The underside of a servo is closed by this part, 50,000 times a year, against dust and damp ground. Taking z from the outer base and x, y from its middle, it meets a 40.3 x 20.2 mm metal case with 1.25 mm walls at z = 5.8, and leaves room for a 17 mm motor can at x = -10.5 that ends at z = 3.4 and for a circuit board at z 2.2 to 3.0, x -18.4 to 15.3, at most 17.2 mm wide, narrowed to 10.4 mm beyond x = -15.3 and notched to y ±7.55 from there to x = -1.55. Four 2 mm screws at x ±17.8, y ±7.7 pull it up from below, with heads of 3.3 x 1.05 mm that may not stand proud, and a rubber lead bush with a neck 4.9 mm square sits in the end wall at x = 20.15, centred at z = 4.6.

This is a shallow tray in PA6-GF30, moulded in a two-plate tool parted at the rim, with 0.6° of draft inside and out. The floor is 1.2 mm thick, which leaves 1.0 mm under the board for insulation.

Each corner has a recess 4.8 mm square and 1.1 mm deep, so the 1.05 mm heads don't stand proud. Above it a post of 2 mm radius runs up to the rim and passes the clamping force straight to the metal case. Four tongues stand 0.8 mm above the rim and enter the case. The two on the long sides also stand in the board's notches, with about 0.3 mm to spare, and keep it from shifting away from the lead bush. Sideways the cover's long walls hold it, about 0.2 mm from its edges. The end wall has a notch 4.6 mm wide with its floor at z = 2.3. It is open at the top, so the cover slips over the rubber neck and traps it against the case.

The part in FreeCAD (millimetres):

```python
"""Bottom cover."""

import math

import FreeCAD as App
import Part
from FreeCAD import Vector

LENGTH = 40.3
WIDTH = 20.2
CORNER_R = 1.0
EDGE_R = 0.4
SEAM = 0.1  # chamfer on the rims
Z_CASE = 5.8
Z_DECK = 20.0
WALL = 1.2
DRAFT = 0.6
LEAD_IN = 0.3
INSIDE_R = 0.35
LIP_T, LIP_H = 0.85, 0.8  # lips that locate one section in the next
BAY_PLAY = 0.1  # in the extrusion
SCREW_X, SCREW_Y = 17.8, 7.7
SCREW_CLEAR_D = 2.2
POST_R = 2.0
RECESS, RECESS_H = 4.8, 1.1
SCREW_PLACES = [(sx * SCREW_X, sy * SCREW_Y) for sx in (-1, 1) for sy in (-1, 1)]
CORNERS = [(sx * LENGTH / 2, sy * WIDTH / 2) for sx in (-1, 1) for sy in (-1, 1)]
STAGE_1 = (0.3, 10, 52)
STAGE_4 = (0.4, 13, 43)


def centre_distance(stage):
    return stage[0] * (stage[1] + stage[2]) / 2


X_OUTPUT = 10.0
X_CENTRE = X_OUTPUT - centre_distance(STAGE_4)
X_MOTOR = X_CENTRE - centre_distance(STAGE_1)
MOTOR_L = 17.0
CASE_WALL = 1.25
SEAT_D = 17.05
BOARD_T = 0.8
Z_BOARD = Z_DECK - MOTOR_L - BOARD_T
TONGUE_X = -2.8
TONGUE_L = 1.8
END_TONGUE_Y, END_TONGUE_L = 4.2, 1.4
Z_LEAD = 4.6
GROMMET_NECK = 4.6


def outline(length, width, x, y, z, radius=0):
    """A level rectangle about (x, y), with rounded corners if radius is given."""
    dx, dy = length / 2 - radius, width / 2 - radius
    centres = [Vector(x + sx * dx, y + sy * dy, z) for sx, sy in ((1, 1), (-1, 1), (-1, -1), (1, -1))]
    if not radius:
        return Part.makePolygon(centres + centres[:1])
    arcs = []
    for i, centre in enumerate(centres):
        angles = [math.radians(90 * i + a) for a in (0, 45, 90)]
        arcs.append(Part.Arc(*[centre + Vector(radius * math.cos(a), radius * math.sin(a), 0) for a in angles]))
    edges = []
    for i, arc in enumerate(arcs):
        edges.append(Part.LineSegment(arcs[i - 1].EndPoint, arc.StartPoint).toShape())
        edges.append(arc.toShape())
    return Part.Wire(edges)


def block(length, width, height, x=0.0, y=0.0, z=0.0, radius=0, taper=0):
    """A block from level z; a positive taper narrows it away from z."""
    start = outline(length, width, x, y, z, radius)
    if not taper:
        return Part.Face(start).extrude(Vector(0, 0, height))
    inset = abs(height) * math.tan(math.radians(taper))
    end_radius = radius - inset if radius else 0
    end = outline(length - 2 * inset, width - 2 * inset, x, y, z + height, end_radius)
    return Part.makeLoft([start, end], True, True)


def edges_at(shape, z):
    return [e for e in shape.Edges if abs(e.CenterOfMass.z - z) < 1e-3]


def lower_notch():
    """The lower part of the grommet's notch."""
    return block(4 * CASE_WALL, GROMMET_NECK, GROMMET_NECK,
                 x=LENGTH / 2, z=Z_LEAD - GROMMET_NECK / 2, taper=-DRAFT)


bay_x, bay_y = [size / 2 - CASE_WALL - BAY_PLAY for size in (LENGTH, WIDTH)]
spread = Z_CASE * math.tan(math.radians(DRAFT))

room = block(LENGTH - 2 * CASE_WALL, WIDTH - 2 * CASE_WALL, WALL - Z_CASE,
             z=Z_CASE, radius=CORNER_R, taper=DRAFT)
room = room.makeFillet(INSIDE_R, edges_at(room, WALL))
room = room.cut([Part.makeCone(POST_R + spread, POST_R, Z_CASE, Vector(x, y, 0)) for x, y in SCREW_PLACES])
seat = Part.makeCone(SEAT_D / 2 + BAY_PLAY, SEAT_D / 2 + 2 * BAY_PLAY, Z_CASE,
                     Vector(X_MOTOR, 0, Z_DECK - MOTOR_L - LEAD_IN))
room = room.fuse(seat).removeSplitter()
room = room.cut([block(2 * (RECESS + WALL), 2 * (RECESS + WALL), Z_BOARD - SEAM, x, y, radius=POST_R + WALL)
                 for x, y in CORNERS])

cover = block(LENGTH, WIDTH, -Z_CASE, z=Z_CASE, radius=CORNER_R, taper=DRAFT)
cover = cover.makeFillet(EDGE_R, edges_at(cover, 0))
cover = cover.makeChamfer(SEAM, edges_at(cover, Z_CASE))
cover = cover.cut(room).removeSplitter()

# Tongues that enter the centre case and locate the board
for into_wall, amount, taper in ((LEAD_IN, WALL - Z_CASE, -DRAFT), (0, LIP_H, 0)):
    tongues = []
    for side in (-1, 1):
        tongues.append(block(TONGUE_L, LIP_T + into_wall, amount,
                             TONGUE_X, side * (bay_y + (into_wall - LIP_T) / 2), Z_CASE, taper=taper))
        tongues.append(block(LIP_T + into_wall, END_TONGUE_L, amount,
                             bay_x + (into_wall - LIP_T) / 2, side * END_TONGUE_Y, Z_CASE, taper=taper))
    cover = cover.multiFuse(tongues).removeSplitter()
tips = edges_at(cover, Z_CASE + LIP_H)
cover = cover.makeChamfer(LEAD_IN, [e for e in tips if abs(e.CenterOfMass.y) > bay_y - SEAM
                                    or e.CenterOfMass.x > bay_x - SEAM])

# Corner recesses for the screw heads
cover = cover.cut([block(2 * RECESS, 2 * RECESS, RECESS_H, x, y, radius=POST_R) for x, y in CORNERS])
cover = cover.cut([Part.makeCone(SCREW_CLEAR_D / 2, SCREW_CLEAR_D / 2 + spread, Z_CASE, Vector(x, y, RECESS_H))
                   for x, y in SCREW_PLACES])
cover = cover.cut(lower_notch())

result = cover.removeSplitter()
Part.show(result)
```
